We need one wheel for all four corners of a pool cleaner, 80,000 a year. Depths count from its smooth face.

- Drive: 12-tooth pinions, module 1, 20°, shift +0.3, tip diameter 14.6, enter from the gear side to depth 5.4; a nose goes on to 4.2. The one that also drives reverse ends at 7.4 and has no nose. Forward, they run 70 mm from the axis inside the wheel. For reverse, one moves to about 65 mm and must turn the wheel the other way, never touching both sets of teeth.
- Stall: 270 N on one tooth.
- Axle: a bearing 18.8 long is pressed in from the smooth face; it is 30.48 in diameter there and narrows inward by 0.6° a side. A 7.94 mm bolt shoulder passes through to a fixed boss at depth 21.4.
- Tyre: an elastic channel, 25 wide, inner radius 79.8 before stretching, with 40 slots 2.2 wide out to radius 83.4. Its smooth-side lip is 1.6 thick and reaches in to radius 77.2. Its gear-side lip grips the rim's end from depth 22.8 and reaches in to radius 78.9.
- The body begins at depth 27.

Sun, sand and chlorinated water.

The pinion positions settle both rings. At 70 mm a 12-tooth pinion needs an internal ring of 152 teeth; at 65 mm, an external one of 118. Between their tips lie 15.6 mm, 1 mm more than the pinion, so it cannot meet both.

I mould the wheel in ASA, which bears sun. Both rings open to one side and come off one core. A pinion that only drives forward fills 17.4 mm of its ring's depth, up to the rings' ends at 22.8: 270 / (17.4 × 0.5) = 31 MPa on one tooth. The one that changes rings fills only 15.4 mm of either: 270 / (15.4 × 0.5) = 35 MPa.

The face is dished 7 mm between boss and outer disc, with a shell of about 2.1 mm near the hub. A 2.4 mm floor closes the bearing's seat and stops 0.25 mm short of the fixed boss. On the rim, 40 ribs, 2 wide and 3 high, drive the tyre, and a rebate 1.6 deep takes its lip.

The model, in FreeCAD:

```python
"""Wheel. One disc for all four corners, with the forward ring in its rim and the reverse ring inside it."""

import math
import FreeCAD as App
import Part
from FreeCAD import Vector

WALL = 2.4
DRAFT_ANGLE = 0.6
DRAFT = math.tan(math.radians(DRAFT_ANGLE))
PRESSURE_ANGLE = 20
FINE = 1
SHIFT = 0.3
FORWARD_RING, REVERSE_RING = 152, 118
LIP = 1.6
DISC_R, DISH_R, DISH = 77, 57, 7
BOSS_R, BOSS_FOOT = 16.8, 19
RIM_R, RIM_END, WEB = 80.3, 22.8, 3.6
RIM_RIBS, RIM_RIB_W, RIM_RIB_H = 40, 2, 3
RING_THIN, RING_INNER = 0.13, 55.3
BOLT_D = 7.94
BOLT_L = 15.88
BOLT_K = 5.56
BOLT_SEAT = BOLT_K + BOLT_L
HUB_FOOT = BOLT_SEAT - 0.25
BEARING_R, BEARING_L = 15.2, HUB_FOOT - WALL


def polar(r, angle):
    return r * math.cos(math.radians(angle)), r * math.sin(math.radians(angle))


def section(*points):
    """A half section in the XZ plane to revolve, through points (x, z) or (x, z, corner radius)."""
    corners = [Vector(p[0], 0, p[1]) for p in points]
    edges, last = [], corners[-1]
    for k, corner in enumerate(corners):
        start = end = corner
        if len(points[k]) == 3:
            radius = points[k][2]
            back = (corners[k - 1] - corner).normalize()
            ahead = (corners[(k + 1) % len(corners)] - corner).normalize()
            half = back.getAngle(ahead) / 2
            start = corner + back * (radius / math.tan(half))
            end = corner + ahead * (radius / math.tan(half))
            middle = corner + (back + ahead).normalize() * (radius / math.sin(half) - radius)
        edges.append(Part.LineSegment(last, start).toShape())
        if len(points[k]) == 3:
            edges.append(Part.Arc(start, middle, end).toShape())
        last = end
    return Part.Face(Part.Wire(edges))


def frustum(first, second):
    """The solid between two polygons with parallel sides."""
    sides = [[first[k - 1], first[k], second[k], second[k - 1]] for k in range(len(first))]
    faces = [Part.Face(Part.makePolygon(corners + corners[:1])) for corners in (first, second, *sides)]
    return Part.Solid(Part.Shell(faces))


def block(x0, x1, y0, y1, z0, z1, slope=DRAFT):
    """A box of these sizes at z0, whose sides draw in by slope toward z1."""
    def rim(d, z):
        return [Vector(x0 + d, y0 + d, z), Vector(x1 - d, y0 + d, z), Vector(x1 - d, y1 - d, z), Vector(x0 + d, y1 - d, z)]
    return frustum(rim(0, z0), rim(slope * abs(z1 - z0), z1))


def flank(module, teeth, shift, thin, r):
    """Half the angle that an involute tooth spans at radius r."""
    alpha, pitch = math.radians(PRESSURE_ANGLE), module * teeth / 2
    beta = math.acos(min(pitch * math.cos(alpha) / r, 1))
    return math.degrees((math.pi / 2 + 2 * shift * math.tan(alpha)) / teeth - thin / pitch + math.tan(alpha) - alpha - math.tan(beta) + beta)


def ring_teeth(teeth, shift, inward):
    """The room inside a wheel's internal gear ring, or the body of its external one, with a gap on +x and draft toward the web."""
    pitch, way = FINE * teeth / 2, -1 if inward else 1
    radii = (pitch + (shift - 1) * FINE, pitch + (shift + 1.25) * FINE) if inward else (pitch + (shift - 1.25) * FINE, pitch + (shift + 1) * FINE)
    corners = [Vector(*polar(r, (k + (not inward) / 2) * 360 / teeth + side * flank(FINE, teeth, shift, way * RING_THIN, r)), RIM_END)
               for k in range(teeth) for side, r in ((-1, radii[0]), (-1, radii[1]), (1, radii[1]), (1, radii[0]))]
    normals = [(b - a).normalize().cross(Vector(0, 0, 1)) for a, b in zip(corners, corners[1:] + corners[:1])]
    drop = RIM_END - WEB
    leans = [(m + n) * (way * DRAFT * drop / (1 + m.dot(n))) for m, n in zip(normals[-1:] + normals, normals)]
    return frustum(corners, [corner + lean - Vector(0, 0, drop) for corner, lean in zip(corners, leans)])


def rim_r(depth):
    return RIM_R - DRAFT * (depth - LIP)


def ring_r(depth):
    """Radius of the bore inside the reverse ring."""
    return RING_INNER - 0.5 + 0.5 * depth / (RIM_END + 1)


hub_r, hole = BEARING_R + WALL - 0.3, BOLT_D / 2 + 0.25
profile = section((BEARING_R, 0), (BOSS_R, 0, 0.5), (BOSS_FOOT, DISH, 1.5), (DISH_R, 0.3, 40), (DISC_R - 0.1, 0.3), (DISC_R, LIP),
                  (RIM_R, LIP), (rim_r(WEB - 1), WEB - 1), (rim_r(RIM_END), RIM_END),
                  (ring_r(RIM_END), RIM_END), (ring_r(WEB), WEB), (RING_INNER - 4, WEB),
                  (hub_r + 0.2, DISH + WALL), (hub_r, HUB_FOOT), (hole + 0.05, HUB_FOOT), (hole, BEARING_L),
                  (BEARING_R - DRAFT * BEARING_L, BEARING_L))
wheel = profile.revolve(Vector(0, 0, 0), Vector(0, 0, 1), 360)

# groove between the two gear rings
groove = ring_teeth(FORWARD_RING, SHIFT, True).cut(ring_teeth(REVERSE_RING, -SHIFT, False))
wheel = wheel.cut(groove)

# ribs that drive the tyre
rib = block(RIM_R - 1.5, RIM_R + RIM_RIB_H, -RIM_RIB_W / 2, RIM_RIB_W / 2, LIP, RIM_END - 1)
ribs = [rib.rotated(Vector(0, 0, 0), Vector(0, 0, 1), k * 360 / RIM_RIBS) for k in range(RIM_RIBS)]
wheel = wheel.multiFuse(ribs).removeSplitter()

result = wheel
Part.show(result)
```
